Between two shields of a boring machine sits a universal joint, and you have its middle piece. Four a year.

Use the joint's centre as datum. Four 90 mm pins are pressed in from outside, two on each of two crossed axes in one plane. Each pin's collar rests on the piece 244.8 mm from the centre, and its load acts at 277.5 mm. One pair brings 700 kN along the bore, and the other pair takes it away. The joint swings 1.5 degrees each way.

A muck duct with a 190 mm sleeve passes through the middle, with hoses round it out to radius 139. A 30 mm steering lug stands on each end face, over a pin, from radius 164 to 236. Its cylinder pulls on it with up to 150 kN along the bore, 200 mm from the centre. A tube of 317 mm inside radius surrounds everything. Along the bore there are 200 mm between the neighbouring frames.

Statics settle the thickness. Cut the ring through one pair of pins: each cut carries 350 kN × 277.5 mm / 2 = 48.6 kNm. The section there is 99.8 mm wide and 150 mm thick, less the 90 mm pin hole, so W is 293 cm³ and the stress 166 MPa. Steering adds to this. When both cylinders pull, each pair of pins carries 850 kN, and the cylinder's 30 kNm put another 54 kN on one pin: 479 kN × 277.5 mm / 2 = 66.5 kNm, or 227 MPa. S355 plate of 150 mm yields at 295 MPa, so it holds. At 120 mm thickness the thrust alone would give about 350 MPa, too much for S355.

For four a year it is flame-cut from plate. Only the four flats are faced and the pin holes bored.

The flats are 489.6 mm apart, where the collars rest. A full square would reach 346 mm at its corners and hit the surrounding tube. Cutting them back leaves flats 230 mm wide and a largest radius of 270 mm.

The 290 mm bore clears the hoses by 6 mm and gives each pin a seat almost 100 mm long.

CAD program (CadQuery, mm):

```python
"""Gimbal ring. z runs along the bore from one end face; the joint's centre is at z = 75."""

import cadquery as cq

PLAY = 0.1
GIMBAL_T = 150
GIMBAL_FACE = 230
GIMBAL_BORE_R = 145
GIMBAL_PIN_D = 90
GIMBAL_FLANGE_T = 5
FRAME_R = 255
GIMBAL_FLATS = 2 * (FRAME_R - 2 * GIMBAL_FLANGE_T - 2 * PLAY)


def round_bar(diameter, start, end, plane):
    """A cylinder along the plane's normal, through the joint's centre."""
    return (
        cq.Workplane(plane, origin=(0, 0, GIMBAL_T / 2))
        .workplane(offset=start)
        .circle(diameter / 2)
        .extrude(end - start)
    )


ring = (
    cq.Workplane("XY")
    .rect(GIMBAL_FLATS, GIMBAL_FLATS)
    .extrude(GIMBAL_T)
    .edges("|Z")
    .chamfer((GIMBAL_FLATS - GIMBAL_FACE) / 2)
    .faces(">Z")
    .workplane()
    .hole(2 * GIMBAL_BORE_R)
)
for plane in ("YZ", "XZ"):
    ring = ring.cut(round_bar(GIMBAL_PIN_D, -GIMBAL_FLATS, GIMBAL_FLATS, plane))

result = ring
```
